This strut locks a pair of pliers by passing just over centre. Use its pivot on the moving handle as datum, x toward its far end, y away from that handle (mm).

At (0, 0) it turns on a 5.85 rivet between walls 4.3 apart. Its far end, centred at (64, 0), is pushed into a corner and must turn there without a pin. One side of the corner is the flat 6 mm tip of a screw. The other is the floor of a channel with a 5 inside radius, parallel to the screw and 6.8 from its axis.

The strut carries 5.1 kN at 26° to the screw: 4.6 kN on the tip, 2.2 kN on the floor. The channel's lips stand 4.6 apart with ledges behind them, and the far end must not fall out between them. In the locked position, the release lever must meet the strut at (30, −14) to stop it. Some oil, some grit; 20,000 a year.

A foot that is round about its own centre touches both sides of the corner at any angle, and so does the work of a pin. Its radius equals the 6.8 mm from screw axis to floor, which puts its push on the middle of the screw's tip.

The link is stamped from 4 mm 16MnCr5 and carburised, since the foot and pivot both rub under load. The thickness leaves 0.15 mm a side in the handle and 0.3 mm in the lips. Its neck carries 5,100 / (4 × 9.3) = about 140 MPa.

- The heel's edge is crowned to the channel's 5 mm radius. A square edge would touch the round floor only at its two corners.
- A 4 mm peg, half-sheared 2 mm out of one face, sits behind the lip and holds the foot in.
- The hump reaches the lever and sets the locked position.
- A spur beyond the pivot meets the moving handle's floor if that is pulled too far open, before the foot can leave the lips.

The part in CadQuery (millimetres):

```python
"""Toggle link."""

import cadquery as cq
from math import cos, radians, sin, sqrt, tan

LINK_LENGTH = 64  # from the pivot to the centre of the link's round foot
SCREW_Y = 2
FRAME_SHEET = 2
LINK_SHEET = 4
BARREL_HALF = 7
BACK_Y, BARREL_R = 10.8, BARREL_HALF - FRAME_SHEET
FOOT_R = BACK_Y - FRAME_SHEET - SCREW_Y  # the foot's heel bears on the channel's floor and its toe on the screw's tip


def round_foot(*corners):
    """Corners of lines that touch the foot, from (direction, degrees on to where the line touches, radius)."""
    return [(LINK_LENGTH + FOOT_R * cos(radians(a)) / cos(radians(h)), FOOT_R * sin(radians(a)) / cos(radians(h)), r) for a, h, r in corners]


LINK_FOOT = round_foot((140, 15, 2), *[(a, 40, FOOT_R - 0.01) for a in (85, 5, -75)], (-140, 25, 6))
HEEL = round_foot((125, 25, 0), (60, 40, FOOT_R), (-5, 25, 0))  # along this line the edge is crowned to the round of the channel's floor
CROWN_STOCK = 0.02  # leaves a land on the middle of the crown
LINK_SPUR = [(-12.4, 5.9, 2), (-4, 8.1, 12)]  # meets the moving handle's floor if that is pulled on, so the foot can't be drawn out of the lips
LINK = [*LINK_SPUR, (24.5, 6.7, 3), (27.5, 5.3, 2), (31, 6.6, 3), *LINK_FOOT, (42.5, -4.6, 18), (29, -15.2, 7), (21.5, -13.6, 5), (16.5, -7.5, 6), (-4, -6.7, 7)]
PEG, PEG_D, PEG_H = (LINK_LENGTH + 1.8, 0), 4, 2  # half-sheared peg that the lips hold in the channel
PIVOT_D = 6


def rounded(points, close=True):
    """A line through (x, y, corner radius) points."""
    n = len(points)
    arcs = []
    for i in range(n) if close else range(1, n - 1):
        before, corner, after = (cq.Vector(*points[j % n][:2]) for j in (i - 1, i, i + 1))
        r = points[i][2]
        u, v = (before - corner).normalized(), (after - corner).normalized()
        half = u.getAngle(v) / 2
        middle = corner + (u + v).normalized() * (r / sin(half) - r)
        ends = [corner + d * (r / tan(half)) for d in (u, v)]
        arcs.append([(p.x, p.y) for p in (ends[0], middle, ends[1])])

    line = cq.Workplane("XY").moveTo(*(arcs[-1][2] if close else points[0][:2]))
    for start, middle, end in arcs:
        line = line.lineTo(*start).threePointArc(middle, end)
    if not close:
        line = line.lineTo(*points[-1][:2])
    return line.wire()


link = rounded(LINK).moveTo(0, 0).circle(PIVOT_D / 2).extrude(LINK_SHEET / 2, both=True)

heel_start, heel_corner = (cq.Vector(*p[:2]) for p in HEEL[:2])
half_width = 1.5 * LINK_SHEET / 2
crown_edge = BARREL_R - CROWN_STOCK - sqrt(BARREL_R**2 - half_width**2)
crown = (
    cq.Workplane(cq.Plane(origin=heel_start, xDir=(0, 0, 1), normal=heel_corner - heel_start))
    .moveTo(-half_width, -1)
    .lineTo(half_width, -1)
    .lineTo(half_width, crown_edge)
    .threePointArc((0, -CROWN_STOCK), (-half_width, crown_edge))
    .close()
    .sweep(rounded(HEEL, close=False))
)
link = link.cut(crown)

peg = cq.Workplane("XY").center(*PEG).circle(PEG_D / 2).extrude(PEG_H)
link = link.union(peg.translate((0, 0, LINK_SHEET / 2))).cut(peg.translate((0, 0, -LINK_SHEET / 2)))

result = link
```
